Coin cells 20 mm across and 1.6 to 3.2 mm high are dropped with tweezers onto a 20 mm core in a press's lower die, and a sprung ring must centre them there, yield downward by up to 4.8 mm as the sealing cup comes onto it, and free the cell for gripping when pushed down by hand. Measured down from the core's top, the core keeps its diameter for 20.8 mm, a lid with a 30.7 mm bore lies from 5 to 15.5 mm and must keep the ring in, the room below the lid is 39 mm across, a spring 29 mm inside and 32 mm outside pushes up with 7 to 10 N from 18.5 mm, and a stop, its face flat out to 27.4 mm across, waits at 23.3 mm. The cup's lip is flat from 20.7 to 25.4 mm across and can press with 19.6 kN once the ring is on its stop; electrolyte and ethanol are present, and 300 rings are made a year.

The bore is 20.05 mm, which centres the cell and slides on the core. At rest the ring overlaps the core by 18.5 mm, so it doesn't tilt. Outside it is 30.5 mm, with 0.1 mm a side to the lid, so the core alone guides it and the two fits can't jam.

It is 22 mm high. At rest its top stands 3.5 mm above the core, 0.3 mm more than the tallest cell. Pushed down 4.8 mm, it lies 1.3 mm below the core's top, and the whole edge of the cell is free for tweezers. A 0.5 mm chamfer at the bore leads the cell in.

A flange 38 mm across and 3 mm thick catches under the lid by 3.65 mm a side and seats the spring. On its stop, the ring is loaded most under the cup's lip: 19,600 N / 159 mm² = 123 MPa. I turn it from 440C, then harden and grind it, because it rubs on the core and is wet with electrolyte.

The model, in CadQuery:

```python
"""Locating ring. Its bore is the nest for IEC 60086 CR2016, CR2025 and CR2032 cells.

Z runs up from the flange's underside, which at rest lies 18.5 mm below the core's top.
LID_Z and RING_TOP are heights above the bench, where the core's top is at 186.
"""

import cadquery as cq

SLIP = 0.05
EDGE = 0.5  # chamfer
FINE_EDGE = 0.3
CELL_D = 20
NEST_D = CELL_D + SLIP
LID_Z = 176
RING_D = 30.5
RING_TOP = 189.5
LID_SHANK = 5.5
RING_FLANGE_D = 38
RING_FLANGE_T = 3
RING_Z = LID_Z - LID_SHANK - RING_FLANGE_T

SMALLEST = cq.selectors.RadiusNthSelector(0)

height = RING_TOP - RING_Z
ring = (
    cq.Workplane("XY")
    .circle(RING_FLANGE_D / 2)
    .extrude(RING_FLANGE_T)
    .edges("%CIRCLE")
    .chamfer(FINE_EDGE)
)
ring = (
    ring.faces(">Z")
    .workplane()
    .circle(RING_D / 2)
    .extrude(height - RING_FLANGE_T)
)
ring = ring.edges("%CIRCLE").edges(SMALLEST).edges("<Z").fillet(EDGE)
ring = ring.faces(">Z").edges().chamfer(FINE_EDGE)
ring = ring.faces(">Z").workplane().hole(NEST_D)
ring = ring.faces("<Z or >Z").edges("%CIRCLE").edges(SMALLEST).chamfer(EDGE)

result = ring
```
